This is the front end of a robot's servo motor. It bolts to the arm and carries the front bearing. The flange face is z = 0, z runs to the rear, y up; sizes in mm.
- Arm: flange 130 square; pilot 110 h7 reaching z = -5; four M8 on a 145 circle at 45°.
- Lip seal 47 x 7, from z = -3.
- Bearing 62 x 16, from z = 9, clamped from behind by a plate of 83 with four M3 on a 70 circle, the first at 22.5°.
- A circlip, 41 across when spread, goes in from the front to z = 7.5.
- Housing: face at z = 14, bore 122.1, O-ring 119 x 1.5; four M6 screws at (-38, 57) and every quarter turn, heads behind the flange face.
- Beyond radius 45, the winding starts at z = 24.
- Loads: 17 N m; 613 N across the bearing; 1.5 kN along it in transit.
- IP65; 12,000 a year.

Seal, bearing, pilot and housing must share one axis, so one piece carries all four seats. At 12,000 a year I die cast it in A380, with about 0.5 mm of stock where it is turned.

The flange is 14 mm thick. Pockets 10 mm deep in its back leave 4 mm of skin and keep the walls even. Inside the pilot a 4 mm web joins rim and bearing hub, stiffened by four ribs in front and eight behind.

The hub ends at z = 24.8, so the bearing stands 0.2 mm proud and the plate clamps the ring, not the hub. The M3 threads are 8 mm deep, in bosses on the hub's side; 1.5 kN is about 370 N a screw. Behind the seal a 43 mm opening lets the circlip through.

A 7 mm spigot, 122.0 across, centres the housing and holds the O-ring. Notches 9 mm deep sink the M6 heads 3 mm behind the flange face.

CAD program (FreeCAD, mm):

```python
"""Front shield."""

import math
import FreeCAD as App
import Part
from FreeCAD import Vector

LEAD_IN = 0.5
STOCK = 0.5  # on cast faces that are machined
DRAFT, CORE_DRAFT = 1.5, 3  # degrees, outside and on cores
CAST_RADIUS = 1.2
PITCH = {3: 0.5, 4: 0.7, 6: 1.0}
CLEARANCE = {3: 3.4, 4: 4.5, 6: 6.6}
GROOVE_WIDTH = 2.0
GROOVE_DEPTH = 1.15
SEAT_PLAY = 0.01
FLANGE, FLANGE_CORNERS, FLANGE_RADIUS, FLANGE_THICK = 130, 164, 10, 14
PILOT_D, PILOT_HIGH = 110, 5
BOLT_CIRCLE, BOLT_HOLE = 145, 9
RECESS_D, RECESS_FLOOR_AT = 94, 3
NOSE_D, NOSE_AT = 58, -3
NOTCH_WIDE, NOTCH_DEEP = 14, 9
TIE_SCREW = (-38, 57)  # one of four, like a pinwheel
WEB, RIB = 4, 3
FRONT_RIBS, INNER_RIBS = 4, 8
BACK_POCKETS = ((6.5, (30, 59), (43, 59)), (3.2, (15, 61.6), (30, 60)), (3.6, (41, 49.5), (47.5, 43)),
                (3.6, (31, 55.8), (41, 49.5)), (3.2, (-15, 61.6), (-26.5, 60)))  # width and ends
BACK_POCKET_DEEP = 10.5
SPIGOT_LONG, SPIGOT_WALL, SPIGOT_PLAY = 7, 3.5, 0.1
SEAL = (28, 47, 7)  # DIN 3760 lip seal
FRONT_BEARING, FRONT_BEARING_AT = (30, 62, 16), 9  # 6206
FRONT_BEARING_END_AT = FRONT_BEARING_AT + FRONT_BEARING[2]
FRONT_HUB_D, PINCH = 73, 0.2  # the outer ring stands PINCH proud of the hub, so that the retainer clamps it
FRONT_HUB_END_AT = FRONT_BEARING_END_AT - PINCH
RETAINER_SCREWS, RETAINER_CIRCLE, RETAINER_BOSS_D, RETAINER_THREAD = 4, 70, 7, 8
HOUSING_R = 61.05  # registers for the shields
STATOR_D = 122

ORIGIN, Z = Vector(0, 0, 0), Vector(0, 0, 1)


def polar(radius, angle):
    return radius * math.cos(math.radians(angle)), radius * math.sin(math.radians(angle))


def spun(point, angle):
    return polar(math.hypot(*point), math.degrees(math.atan2(point[1], point[0])) + angle)


def slope(angle):
    return math.tan(math.radians(angle))


TIE_SPOTS = [spun(TIE_SCREW, 90 * k) for k in range(4)]
BOLT_SPOTS = [polar(BOLT_CIRCLE / 2, 45 + 90 * k) for k in range(4)]
RETAINER_SPOTS = [polar(RETAINER_CIRCLE / 2, 180 / INNER_RIBS + 360 / RETAINER_SCREWS * k) for k in range(RETAINER_SCREWS)]


def section(*points):
    """Half section for a revolve about z, from (radius, z) or (radius, z, fillet)."""
    spots = [Vector(p[0], 0, p[1]) for p in points]
    corners = []
    for i, p in enumerate(points):
        spot = spots[i]
        if len(p) > 2:
            u = (spots[i - 1] - spot).normalize()
            v = (spots[(i + 1) % len(spots)] - spot).normalize()
            half = u.getAngle(v) / 2
            middle = spot + (u + v).normalize() * (p[2] / math.sin(half) - p[2])
            reach = p[2] / math.tan(half)
            corners.append([spot + u * reach, middle, spot + v * reach])
        else:
            corners.append([spot])
    edges = []
    for i, corner in enumerate(corners):
        edges.append(Part.LineSegment(corners[i - 1][-1], corner[0]).toShape())
        if len(corner) > 1:
            edges.append(Part.Arc(*corner).toShape())
    return Part.Face(Part.Wire(edges))


def drill_depth(d, thread):
    """Depth of the tap drill's full diameter under a blind thread."""
    return thread + 3 * PITCH[d]


def tapped_hole(d, thread):
    """A blind tapped hole, from z = 0 down."""
    core, deep = (d - PITCH[d]) / 2, drill_depth(d, thread)
    return section((0, 0), (d / 2, 0), (d / 2, -thread), (core, -thread), (core, -deep),
                   (0, -deep - core * slope(20))).revolve(ORIGIN, Z, 360)


def cone(d, high, draft):
    """A boss or core pin, d across at z = 0, that narrows by its draft up to z = high."""
    return Part.makeCone(d / 2, d / 2 - abs(high) * slope(draft), abs(high), ORIGIN, Vector(0, 0, high))


def rib(r0, r1, high, thick=RIB):
    """A radial rib along x that stands on z = 0."""
    top = thick / 2 - abs(high) * slope(DRAFT)
    outline = Part.makePolygon([Vector(r0, -thick / 2, 0), Vector(r0, thick / 2, 0), Vector(r0, top, high),
                                Vector(r0, -top, high), Vector(r0, -thick / 2, 0)])
    return Part.Face(outline).extrude(Vector(r1 - r0, 0, 0))


def spigot_profile(face, way):
    """Outline of a turned spigot with its O-ring groove, from the shoulder at face to the tip."""
    r, groove = HOUSING_R - SPIGOT_PLAY / 2, HOUSING_R - GROOVE_DEPTH
    a = (SPIGOT_LONG - GROOVE_WIDTH) / 2
    steps = ((r, 0), (r, a), (groove, a), (groove, a + GROOVE_WIDTH), (r, a + GROOVE_WIDTH), (r, SPIGOT_LONG - LEAD_IN), (r - LEAD_IN, SPIGOT_LONG))
    return [(radius, face + way * z) for radius, z in steps]


def flange_outline(inset, z):
    """The square flange with its round corners, drawn in by inset."""
    half, corner, r = FLANGE / 2 - inset, FLANGE_CORNERS / 2 - inset, FLANGE_RADIUS - inset
    cx = half - r
    cy = math.sqrt((corner - r) ** 2 - cx ** 2)
    angle = math.degrees(math.atan2(cy, cx))
    dx, dy = polar(r, angle / 2)
    points = [(half, -cy), (half, cy), (cx + dx, cy + dy), polar(corner, angle), polar(corner, 45),
              polar(corner, 90 - angle), (cy + dy, cx + dx), (cy, half)]
    edges = []
    for k in range(4):
        p = [Vector(*spun(point, 90 * k), z) for point in points]
        edges += [Part.LineSegment(p[0], p[1]).toShape(), Part.Arc(p[1], p[2], p[3]).toShape(),
                  Part.Arc(p[3], p[4], p[5]).toShape(), Part.Arc(p[5], p[6], p[7]).toShape()]
    return Part.Wire(edges)


def slot_outline(a, b, wide, z):
    """A slot with its end arcs centred on a and b."""
    a, b = Vector(*a, z), Vector(*b, z)
    along = (b - a).normalize() * (wide / 2)
    side = Vector(-along.y, along.x, 0)
    return Part.Wire([Part.LineSegment(a - side, b - side).toShape(), Part.Arc(b - side, b + along, b + side).toShape(),
                      Part.LineSegment(b + side, a + side).toShape(), Part.Arc(a + side, a - along, a - side).toShape()])


def back_pockets():
    """The pockets at one corner of the flange."""
    back = FLANGE_THICK + STOCK
    narrower = 2 * BACK_POCKET_DEEP * slope(CORE_DRAFT)
    pockets = [Part.makeLoft([slot_outline(a, b, wide - narrower, back - BACK_POCKET_DEEP), slot_outline(a, b, wide, back)], True, True)
               for wide, a, b in BACK_POCKETS]
    return pockets[0].multiFuse(pockets[1:]).removeSplitter()


def front_shield_casting():
    back, web = FLANGE_THICK + STOCK, RECESS_FLOOR_AT + WEB
    front, tip, end = -PILOT_HIGH - STOCK, FLANGE_THICK + SPIGOT_LONG + STOCK, FRONT_HUB_END_AT + STOCK
    pilot, spigot = PILOT_D / 2 + STOCK, HOUSING_R + STOCK
    inner, seat, seal = STATOR_D / 2 - SPIGOT_WALL, FRONT_BEARING[1] / 2 - STOCK / 2, SEAL[1] / 2 - STOCK / 2
    out, core, r = slope(DRAFT), slope(CORE_DRAFT), CAST_RADIUS
    plate = Part.makeLoft([flange_outline((back + STOCK) * slope(1), -STOCK), flange_outline(0, back)], True, True)
    plate = plate.cut(Part.makeCylinder(inner + 2, 4 * back, Vector(0, 0, -2 * back)))
    # pilot, recessed web, seal nose, bearing hub and spigot
    body = section(
        (pilot, front), (pilot + PILOT_HIGH * out, -STOCK), (spigot + 1, -STOCK), (spigot + 1, back), (spigot + SPIGOT_LONG * out, back), (spigot, tip),
        (inner, tip), (inner - tip * out, web - 3, r), (RECESS_D / 2 + WEB + 0.5, web - 3, r), (RECESS_D / 2 + WEB - 0.5, web, r),
        (FRONT_HUB_D / 2 + (end - web) * out, web, r), (FRONT_HUB_D / 2, end),
        (seat, end), (seat - (end - FRONT_BEARING_AT) * out, FRONT_BEARING_AT + STOCK), (seat - 4, FRONT_BEARING_AT + STOCK), (seat - 4.2, web),
        (seal - 2.4, web), (seal - 2.2, NOSE_AT + SEAL[2] - STOCK), (seal - SEAL[2] * core, NOSE_AT + SEAL[2] - STOCK), (seal, NOSE_AT - STOCK),
        (NOSE_D / 2, NOSE_AT - STOCK), (NOSE_D / 2 + 1, RECESS_FLOOR_AT, r), (RECESS_D / 2 - 1, RECESS_FLOOR_AT, r),
        (RECESS_D / 2, front)).revolve(ORIGIN, Z, 360)
    casting = plate.fuse(body).removeSplitter()
    front_rib = rib(NOSE_D / 2 - 1, RECESS_D / 2 + 1, NOSE_AT + 1 - RECESS_FLOOR_AT - 1).translated(Vector(0, 0, RECESS_FLOOR_AT + 1))
    casting = casting.multiFuse([front_rib.rotated(ORIGIN, Z, 45 + 360 / FRONT_RIBS * k) for k in range(FRONT_RIBS)]).removeSplitter()
    inner_rib = rib(FRONT_HUB_D / 2 - 1, inner + 1, FLANGE_THICK - RECESS_FLOOR_AT + 2).translated(Vector(0, 0, RECESS_FLOOR_AT + 0.5))
    casting = casting.multiFuse([inner_rib.rotated(ORIGIN, Z, (180 + 360 * k) / INNER_RIBS) for k in range(INNER_RIBS)]).removeSplitter()
    boss = cone(RETAINER_BOSS_D + 2 * (end - web) * out, end - web + 1, DRAFT)
    casting = casting.multiFuse([boss.translated(Vector(x, y, web - 1)) for x, y in RETAINER_SPOTS]).removeSplitter()
    # notches for the body screws
    x, y = TIE_SCREW
    ends = (x, y), (x, y + NOTCH_WIDE)
    notch = Part.makeLoft([slot_outline(*ends, NOTCH_WIDE, -STOCK),
                           slot_outline(*ends, NOTCH_WIDE - 2 * (NOTCH_DEEP + STOCK) * core, NOTCH_DEEP)], True, True)
    casting = casting.cut([notch.rotated(ORIGIN, Z, 90 * k) for k in range(4)])
    # pockets in the back, which keep the walls even
    pockets = back_pockets()
    casting = casting.cut([pockets.rotated(ORIGIN, Z, 90 * k) for k in range(4)])
    # cored holes
    bolt_core = cone(BOLT_HOLE - STOCK, back + STOCK, CORE_DRAFT)
    tie_core = cone(CLEARANCE[6] - STOCK, back - NOTCH_DEEP, CORE_DRAFT)
    retainer_core = cone(2.4, -7, DRAFT)
    cores = [bolt_core.translated(Vector(x, y, -STOCK)) for x, y in BOLT_SPOTS]
    cores += [tie_core.translated(Vector(x, y, NOTCH_DEEP)) for x, y in TIE_SPOTS]
    cores += [retainer_core.translated(Vector(x, y, end)) for x, y in RETAINER_SPOTS]
    return casting.cut(cores).removeSplitter()


FRONT_SEAT_R = (FRONT_BEARING[1] + SEAT_PLAY) / 2
BOSS_REACH = (RETAINER_CIRCLE + RETAINER_BOSS_D) / 2 + 1
FRONT_FACE = [(RECESS_D / 2 - 2, -PILOT_HIGH), (PILOT_D / 2 - LEAD_IN, -PILOT_HIGH), (PILOT_D / 2, LEAD_IN - PILOT_HIGH), (PILOT_D / 2, 0), (FLANGE_CORNERS / 2 + 1, 0)]
SEAL_BORE = [(SEAL[1] / 2 + LEAD_IN, NOSE_AT), (SEAL[1] / 2, NOSE_AT + LEAD_IN), (SEAL[1] / 2, NOSE_AT + SEAL[2]), (SEAL[1] / 2 - 2, NOSE_AT + SEAL[2])]
FRONT_BORE = [(FRONT_SEAT_R + LEAD_IN, FRONT_HUB_END_AT), (FRONT_SEAT_R, FRONT_HUB_END_AT - LEAD_IN), (FRONT_SEAT_R, FRONT_BEARING_AT),
              (FRONT_SEAT_R - 3.5, FRONT_BEARING_AT), (FRONT_SEAT_R - 3.5, FRONT_BEARING_AT - 2.5), (SEAL[1] / 2 - 2, FRONT_BEARING_AT - 2.5)]

rim, tip = FLANGE_CORNERS / 2 + 1, FLANGE_THICK + SPIGOT_LONG
part = front_shield_casting()
# flange face and pilot
part = part.cut(section(*FRONT_FACE, (rim, -10), (FRONT_FACE[0][0], -10)).revolve(ORIGIN, Z, 360))
# back face and spigot
part = part.cut(section((rim, FLANGE_THICK), *spigot_profile(FLANGE_THICK, 1), (50, tip), (50, tip + 2), (rim, tip + 2)).revolve(ORIGIN, Z, 360))
# seal bore and bearing seat
part = part.cut(section((0, -10), (NOSE_D / 2 + 2, -10), (NOSE_D / 2 + 2, NOSE_AT), *SEAL_BORE, *FRONT_BORE[::-1],
                        (BOSS_REACH, FRONT_HUB_END_AT), (BOSS_REACH, FRONT_HUB_END_AT + 2), (0, FRONT_HUB_END_AT + 2)).revolve(ORIGIN, Z, 360))
retainer_hole = tapped_hole(3, RETAINER_THREAD)
holes = [retainer_hole.translated(Vector(x, y, FRONT_HUB_END_AT)) for x, y in RETAINER_SPOTS]
holes += [Part.makeCylinder(BOLT_HOLE / 2, 3 * FLANGE_THICK, Vector(x, y, -FLANGE_THICK)) for x, y in BOLT_SPOTS]
holes += [Part.makeCylinder(CLEARANCE[6] / 2, 3 * FLANGE_THICK, Vector(x, y, -FLANGE_THICK)) for x, y in TIE_SPOTS]
part = part.cut(holes)

result = part.removeSplitter()
Part.show(result)
```
